- Swinging arm for a floor robot's left drive wheel; it also houses the gears. 60,000 a year.
- Datum: the motor's mounting face, on its axis. x runs to the wheel's axle, y up, z outboard.
- Motor: can 24.4 across at z < 0, boss 6.4, two M3 screws 17 apart.
- The arm swings 26 degrees about the motor's axis in a 28.8 saddle, z −23.1 to −21.3.
- Gear pins, 2 x 11.8, at x = 15 and 34.5. Axle bush, 10 x 10, at x = 58.1.
- Gears: z 2.4 to 11.4, radii 12.3, 16 and 19. A lid closes them in at z = 11.6; it is held by three 2.2 x 9.5 thread-forming screws and carries the arm's outer pivot.
- Wheel: 70 x 18, near face at z = −1.3, load 15 N.
- A spring pulls 18.6 N at radius 21.5, 113 degrees from x, z = 6.6. A stop and a switch meet the same point between z = −11 and −1.
- The arm moves in a well under a hood. Beside the spring, whose wire is 0.9, the hood's outer wall stands at z = 15.7.
- Grease inside, dust outside.

One moulding does three jobs here: gear case, lever and bearing. Glass-filled nylon keeps the shaft distances under load and stands grease.

The case is an open tray with 2.2 mm walls, so one mould half forms all the gear room. A step 1.2 mm deep round its rim takes the lid's lap and keeps the grease in. Blind seats 1.3 mm deep hold the pins.

A sleeve round the motor, 28.6 across and 23 long, is the inner pivot. It turns in the saddle with 0.2 mm of play. Three ribs on it end at z = −21.0, 0.3 mm short of the saddle's wall, and stop the arm from drifting inward.

The bush's boss reaches to z = −7.8, inside the wheel. The wheel's middle is then only 2.5 mm past the bush.

The spring hangs on a 4.4 mm finger, 4 mm from its root: 18.6 x 4 / 8.4 mm³ = 9 MPa. The finger carries on inboard to z = −11 for the stop and the switch.

CAD program (OpenSCAD, mm):

```openscad
// Left wheel arm.

$fn = 96;
eps = 0.01;

DRAFT = 0.6;  // deg, on ribs, bosses and hidden walls
WALL = 2.2;
THIN = 1.8;
SMALL_COVE = 0.8;  // radius of inside corners at ribs, and where gears run close
TIGHT = 0.08;
SNUG = 0.02;

// thread-forming screw ST 2.2
ST22_PILOT = 1.7;
ST22_BOSS = 5;
PIN_D = 2;

// wheel motor, size 370
MOTOR_D = 24.4;
MOTOR_BOSS = 6.4;
MOTOR_PITCH = 17;
MOTOR_SCREW = 3;

// wheel train, 56.6 to 1
STAGES = [[0.5, 12, 48], [0.6, 13, 52], [0.8, 13, 46]];  // module, pinion's teeth, wheel's teeth
NOSE = 14.5;  // radii of the case
TAIL = 22;

// gear case, from the motor's face
CASE_RIM = 11.6;
CASE_LAP = 1.2;
PIN_SEAT = 1.3;
CASE_TOP = CASE_RIM + WALL;

ARM_X = 121.3;
ARM_SLOPE = 11;

// carries the spring, works the drop switch
FINGER_R = 21.5;
FINGER_ANGLE = 102;
FINGER_D = 4.4;
FINGER_L = 11;
FINGER_BASE = 2.6;

// inner pivot, round the motor
SLEEVE_D = 28.6;
SLEEVE_L = 23;

// three ribs on the sleeve stop the arm on the inner wall of its well
SLEEVE_RIB_R = 16;
SLEEVE_RIB_W = 1.6;
ARM_END_PLAY = 0.3;

BUSH_D = 10;
BUSH_L = 10;
WELL_X0 = 98.2;
ROOT = 1;  // depth to which sleeve and bush are rooted in the floor

// Places of the motor, the two pins and the output along the gear train
function shaft(i) = i == 0 ? 0
    : shaft(i - 1) + STAGES[i - 1][0] * (STAGES[i - 1][1] + STAGES[i - 1][2]) / 2;

ARM_L = shaft(3);

// Two screws amidships, a third at the tail
screw_y = (NOSE + TAIL) / 2 + 1.6;
lid_screws = [[ARM_L / 2, screw_y], [ARM_L / 2, -screw_y], [ARM_L + TAIL + 1.5, 0]];

angle = FINGER_ANGLE + ARM_SLOPE;

function polar(r, a) = [r * cos(a), r * sin(a)];

// What a drafted wall loses over a height
function narrowing(h) = h * tan(DRAFT);

// Arc (r, z) in the corner below z = 0 and beside a wall that starts at r and
// leans away; the open side is outward (s = 1) or inward (s = -1).
function cove(r, s, lean, n = 16) =
    let (c = r + s * SMALL_COVE * (1 / cos(lean) - tan(lean)))
    [for (i = [0:n])
        let (t = lean + (90 - lean) * i / n)
        [c - s * SMALL_COVE * cos(t), SMALL_COVE * (sin(t) - 1)]];

module drafted_disc(d, h) {
    cylinder(h = h, r1 = d / 2, r2 = d / 2 - narrowing(h));
}

module case_body() {
    hull() {
        drafted_disc(2 * NOSE, CASE_RIM);
        translate([ARM_L, 0, 0]) drafted_disc(2 * TAIL, CASE_RIM);
    }
    for (p = lid_screws)
        translate(p) drafted_disc(ST22_BOSS, CASE_RIM);
}

module room_end(r) {
    foot = r - narrowing(CASE_RIM - WALL);
    rotate_extrude()
        polygon(concat(
            [[0, WALL], [0, CASE_RIM], [r, CASE_RIM]],
            [for (p = cove(foot, -1, DRAFT)) [p[0], WALL - p[1]]]
        ));
}

module case_room() {
    hull() {
        room_end(NOSE - WALL);
        translate([ARM_L, 0, 0]) room_end(TAIL - WALL);
    }
    translate([0, 0, CASE_RIM - CASE_LAP])
        hull() {
            cylinder(h = CASE_LAP + eps, r = NOSE - WALL / 2);
            translate([ARM_L, 0, 0]) cylinder(h = CASE_LAP + eps, r = TAIL - WALL / 2);
        }
}

module case_holes() {
    translate([0, 0, -eps]) {
        cylinder(h = WALL + 2 * eps, d = MOTOR_BOSS + 0.1);
        for (s = [1, -1])
            translate([0, s * MOTOR_PITCH / 2, 0])
                cylinder(h = WALL + 2 * eps, d = MOTOR_SCREW + 0.3);
    }
    for (i = [1, 2])
        translate([shaft(i), 0, WALL - PIN_SEAT])
            cylinder(h = PIN_SEAT + eps, d = PIN_D - SNUG);
    // Drafted pilot holes for thread-forming screws
    pilot_r = (ST22_PILOT + 0.06) / 2;
    for (p = lid_screws)
        translate([p[0], p[1], CASE_RIM - 9])
            cylinder(h = 9 + eps, r1 = pilot_r - narrowing(9), r2 = pilot_r);
}

module finger() {
    top = CASE_TOP + 1.3;  // so near the hood that the spring can't slip off
    r = FINGER_D / 2;
    hull() {
        translate(polar(8, angle)) cylinder(h = FINGER_BASE, r = 7);
        translate(polar(FINGER_R, angle)) cylinder(h = FINGER_BASE, r = 3.6);
    }
    translate(polar(FINGER_R, angle))
        rotate_extrude()
            polygon([
                [0, -FINGER_L],
                [r - narrowing(FINGER_L), -FINGER_L],
                [r, 0],
                [r, FINGER_BASE],
                [r - narrowing(top - FINGER_BASE), top],
                [0, top]
            ]);
}

module sleeve() {
    r_in = MOTOR_D / 2 + 0.1;
    seat = cove(r_in, -1, atan(0.2 / SLEEVE_L));  // round the motor's seat
    rotate_extrude()
        polygon(concat(
            [[SLEEVE_D / 2, -SLEEVE_L], [r_in + 0.2, -SLEEVE_L]],
            seat,
            [
                [seat[len(seat) - 1][0], ROOT],
                [SLEEVE_D / 2, ROOT],
                [SLEEVE_D / 2 + 0.2, 0]
            ]
        ));
}

module sleeve_ribs() {
    x0 = SLEEVE_D / 2 - 1;
    x1 = SLEEVE_RIB_R + 0.2;
    w = SLEEVE_RIB_W + 0.4;
    h = ARM_X - WELL_X0 - THIN - ARM_END_PLAY;
    for (a = [0, 120, 240])
        rotate([0, 0, a])
            translate([(x0 + x1) / 2, 0, 0])
                mirror([0, 0, 1])
                    linear_extrude(height = h, scale = [
                        1 - 2 * narrowing(h) / (x1 - x0),
                        1 - 2 * narrowing(h) / w
                    ])
                        square([x1 - x0, w], center = true);
}

module bush_boss() {
    r = (BUSH_D + 4.4) / 2;
    h = BUSH_L - WALL;
    foot = cove(r, 1, DRAFT);  // round the bush's boss
    translate([ARM_L, 0, 0])
        rotate_extrude()
            polygon(concat(
                [[0, -h], [r - narrowing(h), -h]],
                foot,
                [[foot[len(foot) - 1][0], ROOT], [0, ROOT]]
            ));
}

difference() {
    union() {
        case_body();
        finger();
        sleeve();
        sleeve_ribs();
        bush_boss();
    }
    case_room();
    case_holes();
    translate([ARM_L, 0, WALL - BUSH_L - eps])
        cylinder(h = BUSH_L + 2 * eps, d = BUSH_D - TIGHT);
}
```
